Job: close the gap between bumper and skirt round the back of a hospital robot, and come off backwards without lifting the skirt.

Positions in mm from the robot's upright axis, x forward; heights above the floor:
- Outline at the skirt's lower edge, height 308: 108 mm radius about (−175,±168), 1,500 mm back, 750 mm flanks.
- Bumper top at 139; it moves sideways.
- The front cover meets it at x = −140.
- Posts at (−262,±118): shoulders at 305, with 6 mm pegs 5 mm high.
- Tabs hang from the skirt at (−156,±277) and (−291,±87), 20 mm wide, their outer faces 3 mm inside the outline. Each takes an M3 screw from outside, 9 mm below the skirt's edge.
- Knocks, disinfectant, flame-retardant covers.
- 100 a year.

A curved cover of this size, at a hundred a year, suits a formed sheet: ABS V0, 3 mm thick once formed, shaped as a tray, then routed and painted. The draw thins the sheet: two covers formed mouth to mouth turn 0.16 m² of it into 0.41 m², so it must start at 3 × 0.41 / 0.16 = 7.7, say 8 mm, with a plug to even out the wall.

The wall runs from 308 down to 142 mm, 3 mm above the bumper. It flares 3.5 mm on the way, a draft of 1.2° that lets it off the tool. The upper edge is rounded 5 mm.

At the top a flange turns 38 mm inward and rests on the posts. It also stiffens a wall that is otherwise open at its ends. To let the band slide on from behind, the flange has a slot 6.4 mm wide for each peg and a notch for each tab, all open toward the front. Four 3.4 mm holes take the screws. The front edge stops 0.3 mm short of the joint.

CAD program (CadQuery, mm):

```python
"""Rear band."""

import math
import cadquery as cq

BASE_PLAN = ((305, 0, 100), (-175, 168, 108), (0, 750, 1500))
BAND_Z = 142
CREASE_Z = 308
SHELL = 3
SEAM = 0.6
BAND_FLARE, BAND_EDGE, BAND_FLANGE = 3.5, 5, 38
BAND_SPLIT, SPLIT_RUNS = -140, (636, 664)  # the band parts at its widest, with a screw on each side; its front slides off for the batteries
SEAM_DROP = 9  # screws under the band's seam: below the seam
SEAM_TAB = (20, 6, 16, 6)
TAB_PLAY = 0.2
TAB_BACK = 88
POST_BACK = 120
POST_INSET = 26
POST_PEG = (6, 5)
CLEAR = {3: 3.4, 4: 4.5, 5: 5.5, 6: 6.6}
UP = cq.Vector(0, 0, 1)


def plan_arcs(inset=0.0):
    """The plan as tangent arcs (start, middle, end), anticlockwise from the nose."""
    front, rear, (_, side_bow, rear_bow) = BASE_PLAN
    corners = [front, rear, (rear[0], -rear[1], rear[2])]
    spans = []
    for a, b, bow in zip(corners, corners[1:] + corners[:1], (side_bow, rear_bow, side_bow)):
        p, q = cq.Vector(*a[:2]), cq.Vector(*b[:2])
        way, gap = (q - p).normalized(), (q - p).Length
        inward = cq.Vector(-way.y, way.x)
        along = (gap**2 + (bow - a[2]) ** 2 - (bow - b[2]) ** 2) / (2 * gap)
        centre = p + way * along + inward * math.sqrt((bow - a[2]) ** 2 - along**2)
        first, last = (p - centre).normalized(), (q - centre).normalized()
        middle = centre + (first + last).normalized() * (bow - inset)
        spans.append((first, last, (p + first * (a[2] - inset), middle, q + last * (b[2] - inset))))
    arcs = []
    for k, (x, y, r) in enumerate(corners):
        come, go = spans[k - 1][1], spans[k][0]
        corner = tuple(cq.Vector(x, y) + way * (r - inset) for way in (come, (come + go).normalized(), go))
        arcs += [corner, spans[k][2]]
    return arcs


def section(z, inset=0.0):
    """The plan's outline at height z."""
    return cq.Wire.assembleEdges(
        [cq.Edge.makeThreePointArc(*(p + UP * z for p in arc)) for arc in plan_arcs(inset)]
    )


def wall_points():
    """The left half of the base's wall: run from the nose, point, normal."""
    rows, run = [], 0
    for k, arc in enumerate(plan_arcs()):
        edge = cq.Edge.makeThreePointArc(*arc)
        for i in range(100 * (k == 0), 200):
            point, along = edge.positionAt(i / 200), edge.tangentAt(i / 200)
            run += (point - rows[-1][1]).Length if rows else 0
            rows.append((run, point, along.cross(UP).normalized()))
            if point.x < 0 and point.y < 1e-6:
                return rows


WALL = wall_points()
BASE_BACK = WALL[-1][0]


def on_base(run, inset, z):
    """An upright place inside the base's outline; its y points inward."""
    _, point, normal = min(WALL, key=lambda row: abs(row[0] - run))
    return cq.Plane(origin=point - normal * inset + UP * z, xDir=UP.cross(normal), normal=(0, 0, 1))


# the rear band's places on the left; the right mirrors them
SEAM_TABS = [on_base(run, 0, CREASE_Z) for run in (SPLIT_RUNS[1], BASE_BACK - TAB_BACK)]
POST = on_base(BASE_BACK - POST_BACK, POST_INSET, CREASE_Z)
OPENING_END = BAND_SPLIT + BAND_FLANGE


def band_body(wall):
    loft = cq.Solid.makeLoft([section(BAND_Z, wall - BAND_FLARE), section(CREASE_Z - wall, wall)], True)
    return cq.Workplane(obj=loft).faces(">Z").edges().fillet(BAND_EDGE - wall)


def flange_cut(wire):
    """An outline at the crease, cut through the flange."""
    return cq.Workplane(obj=wire).toPending().extrude(2 * SHELL, both=True)


def tab_way(tab):
    """The way of a skirt's tab as the band slides on."""
    half = SEAM_TAB[0] / 2 + 3
    inner = tab.toWorldCoords((half, BAND_FLANGE + 5))
    first = tab.toWorldCoords((half, SHELL - TAB_PLAY))
    last = tab.toWorldCoords((-half, SHELL - TAB_PLAY))
    points = [inner, first, last, cq.Vector(OPENING_END, last.y, CREASE_Z), cq.Vector(OPENING_END, 0, CREASE_Z)]
    face = cq.Face.makeFromWires(cq.Wire.makePolygon(points, close=True))
    corners = [v for v in face.Vertices() if min((v.Center() - p).Length for p in (first, last)) < 1e-3]
    return flange_cut(face.fillet2D(2.5, corners).outerWire())


def post_way():
    """The way of a post's peg as the band slides on."""
    x, y, width = POST.origin.x, POST.origin.y, POST_PEG[0] + 2 * TAB_PLAY
    return (
        cq.Workplane("XY", origin=((x + OPENING_END) / 2, y, CREASE_Z))
        .slot2D(OPENING_END - x + width, width)
        .extrude(2 * SHELL, both=True)
    )


def seam_screw(tab):
    """A screw's hole below the seam, square to the flared wall."""
    hole = (
        cq.Workplane("XZ", origin=(0, 0, -SEAM_DROP))
        .workplane(offset=1)
        .circle(CLEAR[3] / 2)
        .extrude(-(SHELL + 2))
        .rotate((0, 0, 0), (1, 0, 0), -math.degrees(math.atan(BAND_FLARE / (CREASE_Z - BAND_Z))))
    )
    return cq.Workplane(obj=hole.val().moved(tab.location))


def make_rear_band():
    rear = cq.Workplane("YZ", origin=(BAND_SPLIT - SEAM / 2, 0, 0)).rect(800, 800).extrude(-200)
    band = band_body(0).cut(band_body(SHELL)).intersect(rear)
    band = band.cut(flange_cut(section(CREASE_Z, BAND_FLANGE)))
    for tool in (*map(tab_way, SEAM_TABS), post_way(), *map(seam_screw, SEAM_TABS)):
        band = band.cut(tool).cut(tool.mirror("XZ"))
    return band


result = make_rear_band()
```
